- Closes a hand mixer's gearbox from above and carries the upper ends of its two spindles.
- Datum: midway between spindles on the worm's axis; x to the motor, z up. Millimetres.
- Box rim: z 7, 47 × 75 from x −20; spigots Ø5.6 × 0.8 with screw pilots at x −16 and 23, y ±33.5. A motor flange, radius 18.4, rises through the rim from x 23.7.
- Spindles: y ±18, Ø12 up to z 10.5; shoulders Ø16 at z 2. Side load 190 N.
- Beater pushers Ø3.4 slide on the spindle axes; their springs, Ø6.5, stand at z 13. The pushers' stem stops at x 0, y 0, z 9, with 50 N.
- Setting pins Ø1.9 enter the wheels 10 from each axis: at 0° (toward the motor) for y −18, at −42.9° for y 18.
- Housing boss: x 18, y −26.5, z 16.
- 60 °C, grease. 150,000 a year.

Three things happen on each spindle axis: the spindle turns, a pusher slides and a spring stands. One hub does all three. It is 16 mm across and runs from z 2.2 to 13.

Its lower part is the bearing, with about 0.12 mm of room all round. At 190 N the pressure is 190 / (12 × 8.3) = 1.9 MPa. The hub's lower face leaves the wheel's shoulder 0.2 mm of room. A 3.8 mm hole in the hub's roof guides the pusher, and the roof's top is the spring's seat.

The plate is 2 mm thick and moulded in glass-filled nylon, which stays stiff at 60 °C. Its middle doubles as the pushers' stop. Recesses of 5.8 mm fit over the box's spigots, so the bearings line up before the screws go in. Two 2 mm holes take the setting pins. The rear edge is notched round the motor flange, and a forked ear reaches the housing boss.

The part in CadQuery (millimetres):

```python
"""Gear lid. With the upper bearings, the prongs' guides and the holes for the setting pins."""

import math

import cadquery as cq

R = 42.5
WALL = 2
CLEAR_D = 3.2
BEATER_Y = 18
TEETH = 42
PHASE = -5 * 360 / TEETH  # the wheel at y 18 is set five teeth on, so that the two beaters' blades interleave
TIMING_R, TIMING_D = 10, 2  # holes in wheels and lid: two setting pins keep that phase while the worm goes in
SPINDLE_D = 12
HUB_Z = 2
HUB_R = 8
BOX_FRONT, MOTOR_X, BOX_W, BOX_Z, POST_R = -20, 27, 75, 7, 4
LID_SCREWS = [(x, y * (BOX_W / 2 - POST_R)) for x in (BOX_FRONT + POST_R, MOTOR_X - POST_R) for y in (-1, 1)]
MOTOR_WALL = 3
EAR_X, EAR_Y, EAR_Z, EAR_T = 18, 26.5, 16, 2.5
SEAT_Z = 13
PRONG_D = 3.4
BEARING_D, BEARING_Z = SPINDLE_D + 0.25, 11
MOTOR_D = 35.8


def ear():
    """The fork by which the lid is screwed to the housing's boss."""
    slot = (
        cq.Workplane("XZ")
        .center(EAR_X, EAR_Z + 4)
        .slot2D(8 + CLEAR_D, CLEAR_D, 90)
        .extrude(R)
    )
    return (
        cq.Workplane("XY", origin=(EAR_X, EAR_T / 2 - EAR_Y, BOX_Z + WALL))
        .rect(8.5, EAR_T + 0.12)
        .extrude(EAR_Z + 3.5 - BOX_Z - WALL, taper=0.5)
        .cut(slot)
    )


phase = math.radians(PHASE)
timing_holes = [
    (TIMING_R, -BEATER_Y),
    (TIMING_R * math.cos(phase), BEATER_Y + TIMING_R * math.sin(phase)),
]

lid = (
    cq.Workplane("XY", origin=((BOX_FRONT + MOTOR_X) / 2, 0, BOX_Z))
    .rect(MOTOR_X - BOX_FRONT, BOX_W)
    .extrude(WALL)
    .edges("|Z")
    .fillet(POST_R)
    .copyWorkplane(cq.Workplane("XY", origin=(0, 0, BOX_Z)))
    .moveTo(MOTOR_X, 0)
    .rect(2 * MOTOR_WALL + 0.8, MOTOR_D - 1)
    .cutBlind(WALL)
    .pushPoints(timing_holes)
    .circle(TIMING_D / 2)
    .cutBlind(WALL)
    .pushPoints(LID_SCREWS)
    .circle(2.9)
    .cutBlind(0.8)
    .pushPoints(LID_SCREWS)
    .circle(CLEAR_D / 2)
    .cutBlind(WALL)
    .union(ear())
)

hub = (
    cq.Workplane("XZ")
    .polyline([
        (0, HUB_Z + 0.2),
        (HUB_R, HUB_Z + 0.2),
        (HUB_R + 0.1, BOX_Z + 0.2),
        (HUB_R, SEAT_Z),
        (0, SEAT_Z),
    ])
    .close()
    .revolve(360, (0, 0, 0), (0, 1, 0))
)
bore = (
    cq.Workplane("XZ")
    .polyline([
        (0, HUB_Z + 0.2),
        (BEARING_D / 2, HUB_Z + 0.2),
        (BEARING_D / 2 - 0.09, BEARING_Z),
        (PRONG_D / 2 + 0.2, BEARING_Z),
        (PRONG_D / 2 + 0.2, SEAT_Z + 1),
        (0, SEAT_Z + 1),
    ])
    .close()
    .revolve(360, (0, 0, 0), (0, 1, 0))
)
for y in (-BEATER_Y, BEATER_Y):
    lid = lid.union(hub.translate((0, y, 0))).cut(bore.translate((0, y, 0)))

result = lid
```
